**Background:** A cleanroom robot that lifts wafer carriers turns its column on a hollow reducer. This part joins the two and holds the pin of the turning stop.

Heights are from the reducer's output face, which points up.

- Reducer: face 115 mm across, pilot 85 mm across and 12.5 mm high, 16 M5 threads 10 mm deep on a 100 mm circle.
- Cable guard tube: its collar, 57 × 2 mm, is trapped on the pilot's end. Its neck, 35.9 mm across, rises 5 mm further and needs centring.
- Column's foot ring: seat at 20 mm, bore 112 mm, eight 6.6 mm holes on 159 mm.
- Stop pin: hardened, 16 × 26 mm, 77 mm from the axis, standing 7 mm out below. It is hit 4 mm below the face with about 14 kN, an estimate to be tested.
- The loaded arm bends the joint with about 260 N m.
- A motor stands 90 mm from the axis.
- 40 a year.

The flange is a round part with one axis for reducer, guard tube and column, so it is turned from 6061-T6 and then drilled.

The stop pin needs the full 20 mm of height. It sits 19 mm deep in a press hole of 15.97 mm. The blow presses on the hole with 14,000 / (16 × 19) = 46 MPa, and its tilt adds 6 × 14,000 × 13.5 / (16 × 19²) = 196 MPa. Together that is 242 MPa, and the alloy yields at about 276.

The recess below is 14.5 mm deep: 12.5 for the pilot and 2 for the tube's collar. A 36 mm bore centres the tube's neck.

Sixteen M5 screws go down into the reducer. Bending loads the worst one with 4 × 260 / (16 × 0.1) = 650 N. A spigot 3 mm high centres the foot ring, and eight M6 threads hold it. At 176 mm across, the flange passes the motor with 2 mm to spare.

The model, in build123d:

```python
"""Shoulder flange."""

from collections import namedtuple
from math import cos, radians, sin
from build123d import *

UP = (0, 0, 1)
STANDING = (Align.CENTER, Align.CENTER, Align.MIN)
HANGING = (Align.CENTER, Align.CENTER, Align.MAX)
Metric = namedtuple("Metric", "pitch clear head sink key")
METRIC = {2: Metric(0.4, 2.4, 3.8, 4.2, 1.5), 2.5: Metric(0.45, 2.9, 4.5, 5, 2), 3: Metric(0.5, 3.4, 5.5, 6, 2.5),
          4: Metric(0.7, 4.5, 7, 8, 3), 5: Metric(0.8, 5.5, 8.5, 9.5, 4), 6: Metric(1, 6.6, 10, 11, 5),
          8: Metric(1.25, 9, 13, 14.5, 6)}
SLIP = 0.04  # off the diameter of a pilot
TIGHT = 0.02  # off the diameter of a press seat
EDGE = 0.6
LEAD_IN = 0.5
Reducer = namedtuple("Reducer", "od flange boss_d boss stub out_d face pilot_d pilot shaft hollow case_circle out_circle hub_circle screw")
SHOULDER_GEAR = Reducer(142, 24, 100, 8, 7, 115, 38, 85, 12.5, 45, 36, 132, 100, 40.5, 5)
OUTPUT_SCREWS = 16
COLLAR_T = 2
FLANGE_D = 176
FLANGE_T = 20
FLANGE_CIRCLE = 159
FLANGE_SCREWS = 8
RING_BORE = 112
SPIGOT = 3
Home = namedtuple("Home", "r bearing")
SHOULDER_DOG = Home(77, 180)
Dog = namedtuple("Dog", "d length proud")
SHOULDER_PIN = Dog(16, 26, 7)
SINK = {"foot": 8, "top": 5.5, "rib": 6, "housing": 20, "gusset": 7, "cheek": 6.5, "block": 3, "flange": 6, "column": 5.5, "cap": 5, "hub": 4,
        "tool plate": 6, "hanger": 4, "extension": 4.5, "jaw": 3, "finger": 2.5, "pad": 2.5, "elbow stop": 6.5}
FLIP = Rot(X=180)


def spots(points, way=UP):
    return [Plane(p, z_dir=way).location for p in points]


def circle_of(d, count, z=0, way=UP, x=0):
    turns = [radians((k + 0.5) * 360 / count) for k in range(count)]
    return spots([(x + d / 2 * cos(t), d / 2 * sin(t), z) for t in turns], way)


def rim_place(x, r, bearing, along=0):
    """A place r out from the point x on the x axis, toward the bearing; its own x points outward."""
    return Location((x, 0, 0), bearing) * Pos(r, along)


SHOULDER_PIN_HOLE = rim_place(0, *SHOULDER_DOG) * FLIP


def disc(d, z0, z1, mode=Mode.ADD, x=0, y=0):
    with Locations((x, y, min(z0, z1))):
        Cylinder(d / 2, abs(z1 - z0), align=STANDING, mode=mode)


def bore(d, z0, z1, x=0, y=0):
    disc(d, z0, z1, Mode.SUBTRACT, x, y)


def lead_in(places, d):
    with Locations(*places):
        Cone(d / 2, d / 2 + LEAD_IN, LEAD_IN, align=HANGING, mode=Mode.SUBTRACT)


def seat(d, floor, mouth, x=0):
    """A bore that centres something, with a lead-in at its mouth."""
    bore(d, floor, mouth, x)
    lead_in([Pos(x, 0, mouth) * Rot(X=180 * (mouth < floor))], d)


def drill(places, d, depth):
    with Locations(*places):
        Cylinder(d / 2, depth, align=HANGING, mode=Mode.SUBTRACT)


def tap(places, m, depth, blind=True):
    drill(places, m, depth)
    if blind:
        drill(places, m - METRIC[m].pitch, depth + 3 * METRIC[m].pitch)


def clear(places, m, depth, counterbore=0):
    drill(places, METRIC[m].clear, depth)
    if counterbore:
        drill(places, METRIC[m].sink, counterbore)


def rim_at(part, z):
    """The outer edges of the largest level face at that height."""
    level = [f for f in part.faces().filter_by(Plane.XY) if abs(f.center().Z - z) < 1e-4]
    return max(level, key=lambda f: f.outer_wire().length).outer_wire().edges()


gear = SHOULDER_GEAR
with BuildPart() as p:
    disc(FLANGE_D, 0, FLANGE_T)
    disc(RING_BORE - SLIP, FLANGE_T, FLANGE_T + SPIGOT)
    chamfer(rim_at(p, 0) + rim_at(p, FLANGE_T + SPIGOT), EDGE)
    seat(gear.pilot_d, gear.pilot + COLLAR_T, 0)
    bore(gear.hollow, 0, FLANGE_T + SPIGOT)
    clear(circle_of(gear.out_circle, OUTPUT_SCREWS, FLANGE_T + SPIGOT), gear.screw, FLANGE_T + SPIGOT, SINK["flange"])
    tap(circle_of(FLANGE_CIRCLE, FLANGE_SCREWS, FLANGE_T), 6, FLANGE_T, blind=False)
    drill([SHOULDER_PIN_HOLE], SHOULDER_PIN.d - 1.5 * TIGHT, FLANGE_T)

result = p.part
```
